- Turning part of a magnetic fluid seal, 800 rpm. It slides over a plain 75 h8 shaft and must seal on it.
- Heights in mm from the cartridge's vessel end; the sleeve may start at 0.
- Two toothed rings, bore 105.3, stand round it from 22 to 80.1 and slide on from below. The gap is 0.15. 3.8 mWb of flux runs along the sleeve between them.
- Bearings 95 x 24 sit at 85.2 and 137.2. The lower takes 4.2 kN upward from the sleeve; the upper is locked both ways.
- Lip seals for 95 run at about 9 and 170.
- A drive collar sits over the top end from 184 to 207, bore 90. Six M10 cup-point screws press inward at 192, to radius 43.
- Solvent vapour at the lower end; no plating.
- Yearly need: 120.

The sleeve must carry flux, resist vapour bare, and be hard under lips and screw points. 17-4PH, aged, does all three. It is turned with grinding stock, its pockets are milled, and it is ground after hardening.

The land is 105, which gives the gap of 0.15. Its section of 4,235 mm² carries the flux at 0.9 T. Its upper end is also the lower bearing's shoulder, loaded to less than 5 MPa.

The journals are 95.01. Beside them the sleeve drops to 94.9, so the bearings are tight only on the journals. Circlip grooves on both sides lock the upper bearing.

Two grooves in the bore, 80.4 across, squeeze 3.5 O-rings by 23% on the shaft. They turn with it, so they seal without rubbing. Six pockets of 10.5 take the collar's screws and leave 5.5 of wall. Long tapers at the lower end and above the upper lip's track spare the lips when parts slide on.

The model, in FreeCAD:

```python
"""Sleeve."""

import math

import FreeCAD as App
import Part
from FreeCAD import Vector

SHAFT_D = 75
SHAFT_BORE = SHAFT_D + 0.05  # ISO 286 F8, on an h8 shaft
EDGE = 0.5  # chamfer on plain edges
LEAD_L, LEAD_R = 3, 1.2  # lead-in for the toothed rings, along and across the axis; lips get twice that (ISO 6194)
UNDERCUT_D = 94
UNDERCUT_W = 1.5
BEARING_D = 95
BEARING_W = 24
CLIP_T, CLIP_GROOVE_D, CLIP_GROOVE_W = 3, 91.5, 3.15  # DIN 471
WAVE_H = 4
MAGNET_H = 8
SHAFT_GLAND_D = 80.4
SHAFT_GLAND_W = 4.4
LIP_D = 95
SNAP_T = 2.5
SLEEVE_SET_L = 12
WEB_H = 5
PURGE_TOP = 22
SHOE_H = 25
LAND_D = 105
CARRIER_H = MAGNET_H + 0.1
END_PLAY = 0.1  # the toothed rings' play along the axis
SPACER_H = 21.5
CARRIER_Z = PURGE_TOP + SHOE_H
SHOE_Z = (PURGE_TOP, CARRIER_Z + CARRIER_H)
WEB_Z = SHOE_Z[1] + SHOE_H + END_PLAY
SHOULDER_Z = WEB_Z + WEB_H
SEAT_TOP = SHOULDER_Z + BEARING_W
SPACER_Z = SEAT_TOP + SNAP_T
WAVE_Z = SPACER_Z + SPACER_H
BEARING_Z = (SHOULDER_Z, WAVE_Z + WAVE_H)
CLIP_Z = (BEARING_Z[1] - CLIP_T, BEARING_Z[1] + BEARING_W)
COLLAR_Z = 184
COLLAR_SEAT_D, COLLAR_SEAT_H = 90, 23
SLEEVE_ROW = 8
SETS = 6
SET_ANGLE = 43
SLEEVE_Z, LAND_Z, SLEEVE_TOP = 1, 18, COLLAR_Z + COLLAR_SEAT_H
JOURNAL_D, WAIST_D = BEARING_D + 0.01, BEARING_D - 0.1  # k5, and free beside the seats
NECK_D, NECK_Z = COLLAR_SEAT_D - 0.05, COLLAR_Z - 1
SHAFT_RING_Z = (SLEEVE_Z + 7, SLEEVE_TOP - 7)
POCKET_D, POCKET_FLOOR_R = 10.5, 43  # the collar's screws stand in these


def radial(radius, z, count=1, start=0):
    """Places round the axis, each a point and the direction outward."""
    places = []
    for i in range(count):
        angle = math.radians(start + i * 360 / count)
        out = Vector(math.cos(angle), math.sin(angle), 0)
        places.append((out * radius + Vector(0, 0, z), out))
    return places


# Half section as (radius, height): up the outside, then down the bore
clip_low, clip_high = [(z + (CLIP_T - CLIP_GROOVE_W) / 2, z + (CLIP_T + CLIP_GROOVE_W) / 2) for z in CLIP_Z]
section = [
    (LIP_D / 2 - 2 * LEAD_R, SLEEVE_Z),
    (LIP_D / 2, SLEEVE_Z + 2 * LEAD_L),
    (LIP_D / 2, LAND_Z),
    (LAND_D / 2 - LEAD_R, LAND_Z),
    (LAND_D / 2, LAND_Z + LEAD_L),
    (LAND_D / 2, SHOULDER_Z),
    (UNDERCUT_D / 2, SHOULDER_Z),
    (UNDERCUT_D / 2, SHOULDER_Z + UNDERCUT_W),
    (JOURNAL_D / 2, SHOULDER_Z + UNDERCUT_W),
    (JOURNAL_D / 2, SEAT_TOP),
    (WAIST_D / 2, SEAT_TOP),
    (WAIST_D / 2, clip_low[0]),
    (CLIP_GROOVE_D / 2, clip_low[0]),
    (CLIP_GROOVE_D / 2, clip_low[1]),
    (JOURNAL_D / 2, clip_low[1]),
    (JOURNAL_D / 2, clip_high[0]),
    (CLIP_GROOVE_D / 2, clip_high[0]),
    (CLIP_GROOVE_D / 2, clip_high[1]),
    (WAIST_D / 2, clip_high[1]),
    (WAIST_D / 2, NECK_Z - 2 * LEAD_L),
    (WAIST_D / 2 - 2 * LEAD_R, NECK_Z),
    (NECK_D / 2, NECK_Z),
    (NECK_D / 2, SLEEVE_TOP - EDGE),
    (NECK_D / 2 - EDGE, SLEEVE_TOP),
    (SHAFT_BORE / 2 + EDGE, SLEEVE_TOP),
    (SHAFT_BORE / 2, SLEEVE_TOP - EDGE),
]
for z in reversed(SHAFT_RING_Z):
    section += [
        (SHAFT_BORE / 2, z + SHAFT_GLAND_W / 2),
        (SHAFT_GLAND_D / 2, z + SHAFT_GLAND_W / 2),
        (SHAFT_GLAND_D / 2, z - SHAFT_GLAND_W / 2),
        (SHAFT_BORE / 2, z - SHAFT_GLAND_W / 2),
    ]
section += [
    (SHAFT_BORE / 2, SLEEVE_Z + EDGE),
    (SHAFT_BORE / 2 + EDGE, SLEEVE_Z),
]

points = [Vector(r, 0, z) for r, z in section]
profile = Part.Face(Part.makePolygon(points + points[:1]))
sleeve = profile.revolve(Vector(0, 0, 0), Vector(0, 0, 1), 360)

pockets = [Part.makeCylinder(POCKET_D / 2, SLEEVE_SET_L, point, out)
           for point, out in radial(POCKET_FLOOR_R, COLLAR_Z + SLEEVE_ROW, SETS, SET_ANGLE)]
sleeve = sleeve.cut(pockets)

result = sleeve
Part.show(result)
```
